One servo closes both jaws of a small gripper: it turns this arm through 55 degrees with up to 0.18 N m, and if only the other jaw is blocked, all of that passes through gear teeth to a mirrored arm whose axis is 24.5 mm away and whose wheel has 12 teeth of module 2, a tip diameter of 28.4 mm and a tooth on its arm's centre line. The servo's horn is held by one M2 screw on the axis and one 8 mm from it. It reaches 18.4 mm from the axis, on a 0.46 mm shim that lifts it over the mirrored wheel, and must stay clear of the gripper's base, which lies level with it behind the two axes. The jaw turns on a journal of 4.94 mm diameter and 2.05 mm length, 43 mm from the axis. A thousand are needed a year, for dry indoor use.

Teeth and arm in one piece need no joint that could slip, and a laser cuts both in one outline from 1.9 mm 5052. At 24.5 mm between centres the 12 teeth mesh with 0.3 mm of backlash and 0.5 mm from tip to root, enough for cut edges.

The mirrored arm has a tooth on its centre line, so this one has a gap there, half a pitch or 15 degrees away. The two teeth beside the arm merge into its root.

A tooth takes up to 180 N mm / 12.25 mm = 14.7 N. Even with a 4.4 mm lever that is about 21 MPa.

The second horn screw sits 75 degrees from the arm, in line with a tooth. Under a gap its hole would leave only 0.7 mm to the root. With the jaws closed the horn points almost at the mirrored axis, and it swings forward, away from the base, as they open. The arm is 6 mm wide and ends in an 8 mm eye. Its jaw hole is reamed to 5.0 mm and chamfered underneath, where it goes onto the journal.

CAD program (build123d, mm):

```python
"""Drive arm."""

import math
from build123d import *

SHEET = 1.9  # thickness
GRID = 8
M2_HOLE = 2.2
EYE_R = 4  # round end of the arm
INSIDE_R = 1  # inside corners of cut outlines
PIVOT_HOLE = 5
LEAD_IN = 0.3
ARM_L = 43
ARM_W = 6
MODULE, TEETH, TIP_R, ROOT_R, TOOTH, PRESSURE_ANGLE = 2, 12, 14.2, 9.8, 3.18, 20  # 0.3 of backlash
HORN_ANGLE = 75  # from the drive arm, toward a tooth


def polar(radius, angle):
    return radius * math.cos(math.radians(angle)), radius * math.sin(math.radians(angle))


def inside_corners(sketch):
    """The sharp corners that point into a sketch's outline."""
    face, found = sketch.face(), []
    for vertex in face.outer_wire().vertices():
        a, b = [edge.tangent_at(0) if (edge @ 0 - Vector(vertex)).length < 0.001 else -edge.tangent_at(1) for edge in face.edges() if vertex in edge.vertices()]
        if a.get_angle(b) < 165 and not face.is_inside(Vector(vertex) + (a + b).normalized() * 0.05):
            found.append(vertex)
    return found


def rims(part, d):
    """The edges of a part's holes of that diameter."""
    return part.edges().filter_by(GeomType.CIRCLE).filter_by(lambda edge: edge.is_closed and math.isclose(2 * edge.radius, d))


def gear_outline():
    """Involute wheel with a tooth on +x; each flank is two arcs, and each gap has a round root."""
    pitch_r = MODULE * TEETH / 2
    base_r = pitch_r * math.cos(math.radians(PRESSURE_ANGLE))
    roll = lambda r: math.degrees(math.tan(math.acos(base_r / r)) - math.acos(base_r / r))
    half = lambda r: math.degrees(TOOTH / 2 / pitch_r) + roll(pitch_r) - roll(r)
    radii = [base_r + (TIP_R - base_r) * share for share in (0, 0.12, 0.35, 0.65, 1)]
    step = 360 / TEETH
    with BuildSketch() as wheel:
        with BuildLine():
            for angle in [k * step for k in range(TEETH)]:
                for side in (-1, 1):
                    flank = [polar(r, angle + side * half(r)) for r in radii]
                    ThreePointArc(*flank[:3])
                    ThreePointArc(*flank[2:])
                    Line(flank[0], polar(ROOT_R + 0.9, angle + side * half(base_r)))
                ThreePointArc(polar(TIP_R, angle - half(TIP_R)), polar(TIP_R, angle), polar(TIP_R, angle + half(TIP_R)))
                ThreePointArc(polar(ROOT_R + 0.9, angle + half(base_r)), polar(ROOT_R, angle + step / 2), polar(ROOT_R + 0.9, angle + step - half(base_r)))
        make_face()
    return wheel.sketch


def toothed_arm(timing):
    """A wheel, turned by timing, with the arm that carries a finger."""
    with BuildSketch() as outline:
        add(gear_outline(), rotation=timing)
        Rectangle(ARM_L, ARM_W, align=(Align.MIN, Align.CENTER))
        if timing:  # the two teeth beside the arm merge into its root
            Polygon(polar(ROOT_R, -timing), polar(TIP_R - 1, -timing - 3), (TIP_R + 2, -ARM_W / 2), (TIP_R + 2, ARM_W / 2), polar(TIP_R - 1, timing + 3), polar(ROOT_R, timing), align=None)
        else:  # the gaps beside it are filled
            with Locations((ROOT_R, 0)):
                Rectangle(4, 2 * ARM_W - 2)
        with Locations((ARM_L, 0)):
            Circle(EYE_R)
            Circle(PIVOT_HOLE / 2, mode=Mode.SUBTRACT)
        fillet([v for v in inside_corners(outline) if v.X > ARM_L / 2], INSIDE_R)
    return outline.sketch


with BuildPart() as arm:
    with BuildSketch():
        add(toothed_arm(180 / TEETH))
        with Locations((0, 0), polar(GRID, HORN_ANGLE)):  # horn screws
            Circle(M2_HOLE / 2, mode=Mode.SUBTRACT)
    extrude(amount=SHEET)
    chamfer(rims(arm, PIVOT_HOLE).group_by(Axis.Z)[0], LEAD_IN)

result = arm.part
```
